Task: a rail that carries a stiff extraction pipe along the outside of a robot's link arm.

Measure along the rail from its lower fixing. The link offers two round spacers, 22 across, with M8 threads behind them, at 0 and 350. The rail lies on their ends. On its opposite face sit two hinged pipe clamps, centred at 75 and 275. Each has a foot 84 long and 40 wide, with two M6 screws 60 apart in line with the rail, which reach 15 below the foot. The pipe's axis is then 62 above that face.

The hose on the pipe tugs with up to 200 N, mostly sideways, while the link swings at 105°/s. Weight on the link counts against payload. The hall is dusty but dry. 300 robots a year, one rail on each.

The clamp feet are 40 wide, so a 40 × 40 section carries them, but for its 2 mm bevels. I saw it from a 6063-T6 extrusion and drill and tap it in a jig; nothing else needs machining.

Strength is no issue. Two hundred newtons at the middle of the 350 span make 17.5 N·m, which is about 2 MPa in this section. What matters is thread. The core is solid, with only an 8 × 4 groove down each face. The clamps' M6 screws cross the groove and still hold in 11 mm of aluminium, nearly twice their diameter. A thin-walled profile would need nuts.

Two 9 mm holes go right through at 0 and 350, so long M8 screws clamp rail and spacers to the link in one go. Under each head goes a steel washer 24 across and 2 thick. The heads are 13 across and lie over the groove, so without it they would bear on only 33 mm² of its edges. Tightened to 20 N·m, a screw pulls with about 12.5 kN. That would be 380 MPa on aluminium that yields at about 200: the heads would sink in and the screws work loose. The washer spreads the pull over some 90 mm², at under 140 MPa. An M8 × 120 screw, less the washer's 2, the rail's 40 and the spacer's 70, still holds 8 deep in the link's iron, one diameter. The rail is 390 long, 20 past each fixing, and weighs 1.5 kg. Ends that ran on by 170 below and 130 above would carry nothing, yet bring it to 2.6 kg, and the payload would pay for them. The aluminium stays bare in the dry hall.

The part in CadQuery (millimetres):

```python
"""Pipe profile. z runs along the rail, with the lower fixing at z = 470; the clamps sit on the face that looks toward -Y."""

import math
import cadquery as cq

PITCH = {3: 0.5, 4: 0.7, 5: 0.8, 6: 1, 8: 1.25, 10: 1.5, 12: 1.75, 14: 1.5, 16: 2, 20: 2.5, 22: 1.5, 24: 3, 64: 2}
CLEARANCE = {3: 3.4, 4: 4.5, 5: 5.5, 6: 6.6, 8: 9, 10: 11, 12: 13.5, 16: 17.5, 20: 22}
DRILL_POINT = 140

PROFILE = 40
PROFILE_SPAN = (450, 840)  # 20 past each fixing
PIPE_CLAMPS = (545, 745)
PROFILE_HOLES = [(0, z) for z in (470, 820)]  # a steel washer 24 x 2 under each head bridges the groove


def tapped(size, depth):
    """The cutter of a blind tapped hole that starts at the face toward -Y, at z = 0."""
    core, end = size - PITCH[size], depth + 2 * PITCH[size]
    tip = end + core / 2 / math.tan(math.radians(DRILL_POINT / 2))
    profile = [(0, 0), (size / 2, 0), (size / 2, depth), (core / 2, depth), (core / 2, end), (0, tip)]
    return (
        cq.Workplane("XY", origin=(0, -PROFILE / 2, 0))
        .polyline(profile)
        .close()
        .revolve(360, (0, 0, 0), (0, 1, 0))
    )


start, end = PROFILE_SPAN
grooves = (
    cq.Workplane("XY", origin=(0, 0, start))
    .polarArray(PROFILE / 2, 0, 360, 4)
    .rect(8, 8)
    .extrude(end - start)
)

result = (
    cq.Workplane("XY", origin=(0, 0, start))
    .rect(PROFILE, PROFILE)
    .extrude(end - start)
    .edges("|Z")
    .chamfer(2)
    .cut(grooves)
    .copyWorkplane(cq.Workplane("XZ", origin=(0, -PROFILE / 2, 0)))
    .pushPoints(PROFILE_HOLES)
    .hole(CLEARANCE[8])
)

clamp_hole = tapped(6, 20)
for z in PIPE_CLAMPS:
    for dz in (-30, 30):
        result = result.cut(clamp_hole.translate((0, 0, z + dz)))
```
